The operator winds a tailstock with this wheel, often with oily hands. It needs to pass about 1 N m from a 30 N pull at the rim.

Datum is the flange of its steel hub, 27 mm across. From there the hub's knurled seat, 17.05 mm in diameter, runs 11 mm to the rear, where a 1.5 mm washer lies on it. A flat crank arm, 16 mm wide at most, lies on that washer and runs outward past the rim. An M4 x 12 screw, 33 mm from the axis, goes through the 3 mm arm into the wheel and carries the crank's torque, up to 6.1 N m.

Milling arbors pass above, so the wheel may reach no more than 43 mm from its axis. Yearly need: 300.

The torque needs a radius of at least 33 mm and the arbors allow 43 mm. I take 40.5 mm, an 81 mm wheel, which gives 1.2 N m from 30 N.

Six lobes give oily fingers something to push on. The hollows between them have a 28 mm radius, so an ordinary cutter mills them, and the lobe tips are rounded to 3 mm. I mill the wheel from 6061 plate and polish it; a casting die would not pay at 300 a year.

The wheel is 12.5 mm thick, which brings its rim level with the washer, so the crank arm lies flat on both. A dish in the rear, 51 mm wide and 5 mm deep, leaves the rim as the arm's seat.

The M4 thread goes through one lobe at full thickness. At 6.1 N m the screw carries 185 N. The 17 mm bore is pressed on the knurled seat, 0.05 mm tight.

The model, in build123d:

```python
"""Handwheel."""

from build123d import *

WHEEL_BORE = 17
WHEEL_D, WHEEL_T, WHEEL_EDGE = 81, 12.5, 0.8
LOBES, LOBE_R, HOLLOW_R, ROOT_D = 6, 3, 28, 62
DISH_D, DISH_DEPTH, DISH_R = 51, 5, 3
DRIVE_R = 33
DRIVE_SCREW = 4
DOWN = (Align.CENTER, Align.CENTER, Align.MAX)


def end_edges(part):
    """The edges of both end faces."""
    faces = part.faces().filter_by(Plane.XY).sort_by(Axis.Z)
    return faces[0].outer_wire().edges() + faces[-1].outer_wire().edges()


def wheel_outline():
    with BuildSketch() as sketch:
        Circle(WHEEL_D / 2)
        with PolarLocations(ROOT_D / 2 + HOLLOW_R, LOBES, 180 / LOBES):
            Circle(HOLLOW_R, mode=Mode.SUBTRACT)
        fillet([v for v in sketch.vertices() if abs(v.Y) > 1], LOBE_R)
    return sketch.face()


with BuildPart() as part:
    extrude(wheel_outline(), WHEEL_T)
    chamfer(end_edges(part), WHEEL_EDGE)
    with Locations((0, 0, WHEEL_T)):
        Cylinder(DISH_D / 2, DISH_DEPTH, align=DOWN, mode=Mode.SUBTRACT)
    fillet(part.edges(Select.LAST).sort_by(Axis.Z)[0], DISH_R)
    Hole(WHEEL_BORE / 2)
    with Locations((DRIVE_R, 0)):
        Hole(DRIVE_SCREW / 2)

result = part.part
```
